The head of a 490 kN workshop press is a pair of upright plates, 12 x 240 mm, with their inner faces 204 mm apart. Each needs a stiffener along its top edge, on the inside. That makes 1,200 a year.

- Each plate spans 860 mm between column centres. With the cylinder in the middle it bends with 245 kN x 860/4 = 52.7 kN·m, the top edge in tension.
- The plate is S355. Its bottom edge already has a flange of 15 x 30 mm.
- The columns leave 770 mm clear.
- The cylinder's cap, 138 mm across, travels sideways midway between the plates.
- A gauge bracket inside the head reaches up to 45 mm below the top edge.
- The sheet cover on top is held by M5 screws that reach 9 mm down. They sit 300 mm either side of the middle, 7.5 mm in from the plate's face.

Full-force pressings are occasional. The air is oily and dusty.

With only its bottom flange, the head plate would see about 390 MPa at the top edge and yield. A bar of 15 x 40 mm up there raises the section to 24.9 million mm⁴, and the top edge drops to 52.7 kN·m x 117 mm/24.9 million mm⁴ = 247 MPa.

The bar works at the same stress as the plate, so it is S355 too. It is flat stock sawn to 770 mm, the full clear length, and needs no other shaping. At 40 mm high it stays 5 mm above the gauge bracket; at 15 mm thick it leaves the cylinder's cap plenty of room.

Two M5 holes, 14 mm deep, are tapped into the top for the cover. They lie 300 mm from the middle, where the plate's moment is never more than 22 kN·m, so they don't weaken it where it matters. The bar is welded on and powder coated with the head, threads masked.

CAD program (FreeCAD, mm):

```python
"""Head bar."""

import FreeCAD as App
import Part
from FreeCAD import Vector

POST_X = 430
POST_W = 90
POST_IN = POST_X - POST_W / 2
BAR_T = 15
HEAD_BAR_H = 40
TOP_SCREW_X = 300
SIDES = (-1, 1)
DOWN = Vector(0, 0, -1)


def bore(d, depth, at, way):
    return Part.makeCylinder(d / 2, depth, at, way)


bar = Part.makeBox(2 * POST_IN, BAR_T, HEAD_BAR_H, Vector(-POST_IN, -BAR_T / 2, -HEAD_BAR_H))
for side in SIDES:
    bar = bar.cut(bore(5, 14, Vector(side * TOP_SCREW_X, 0, 0), DOWN))

result = bar
Part.show(result)
```
